In a frame of slotted profile, two level rails run up to a corner post at right angles, and their inner faces meet at the post's inner edge, which has a 3 mm radius. A piece is needed to tie the two rails together there and keep the corner square while a robot shakes the frame; gussets above and below each rail's end already carry the rails' weight, each with two M8 screws, 40 mm apart, in the rail and two in the post. Each rail is 40 mm high, with one slot for M8 nuts at half its height, and the nut may sit anywhere from about 30 to 40 mm from the corner. Indoor use with some dripping water, 120 a year.

This bracket carries no weight, and a strip of 5 mm S235, cut by laser and bent once, is enough to tie the rails together. It is not enough to keep the corner square against the robot: with its screws 40 mm from the corner, 10 N m turns the strip by 0.7 degrees, which is 12 mm per metre of rail, and 22.5 N m bends it for good at the slots, where 23 x 5 mm of section is left. That work falls to the gussets, whose paired screws brace the corner far more stiffly, so they must all be tight before the robot runs. At 120 a year it needs no tool of its own, and zinc plating deals with the drips.

The legs are 56 mm long and 32 mm wide, which keeps them within the rail's 40 mm height. The bend has 5 mm inside radius and so 10 mm outside, which clears the post's 3 mm edge and lets both legs lie flat on the rails.

Each leg has one slot, 9 mm wide, with its end centres 28 and 42 mm from the corner. The M8 screw can therefore follow the nut wherever it stops. At 40 mm, a 14 mm screw head still has 9 mm of leg beyond it.

CAD program (OpenSCAD, mm):

```openscad
// Corner angle. The rails' corner is at x = z = 0 and the legs run along x and z; in the frame both lie level and y is upright.

$fn = 96;
eps = 0.01;

ANGLE_LEG = 56;
ANGLE_W = 32;
ANGLE_T = 5;
ANGLE_R = 5;
ANGLE_SLOT = [28, 42];
CLEAR_8 = 9;

// Points of an arc about c, from angle a0 to a1
function arc(c, r, a0, a1, n = $fn / 4) =
    [for (i = [0:n]) let (a = a0 + (a1 - a0) * i / n) c + r * [cos(a), sin(a)]];

module side() {
    c = (ANGLE_R + ANGLE_T) * [1, 1];
    polygon(concat(
        arc(c, ANGLE_R + ANGLE_T, 180, 270),
        [[ANGLE_LEG, 0], [ANGLE_LEG, ANGLE_T]],
        arc(c, ANGLE_R, 270, 180),
        [[ANGLE_T, ANGLE_LEG], [0, ANGLE_LEG]]
    ));
}

module slot() {
    translate([0, 0, -eps])
        linear_extrude(ANGLE_T + 2 * eps)
            hull()
                for (x = ANGLE_SLOT)
                    translate([x, 0]) circle(d = CLEAR_8);
}

module angle() {
    difference() {
        rotate([90, 0, 0])
            linear_extrude(ANGLE_W, center = true)
                side();
        slot();
        // the upright leg: x and z swapped
        mirror([1, 0, -1]) slot();
    }
}

angle();
```
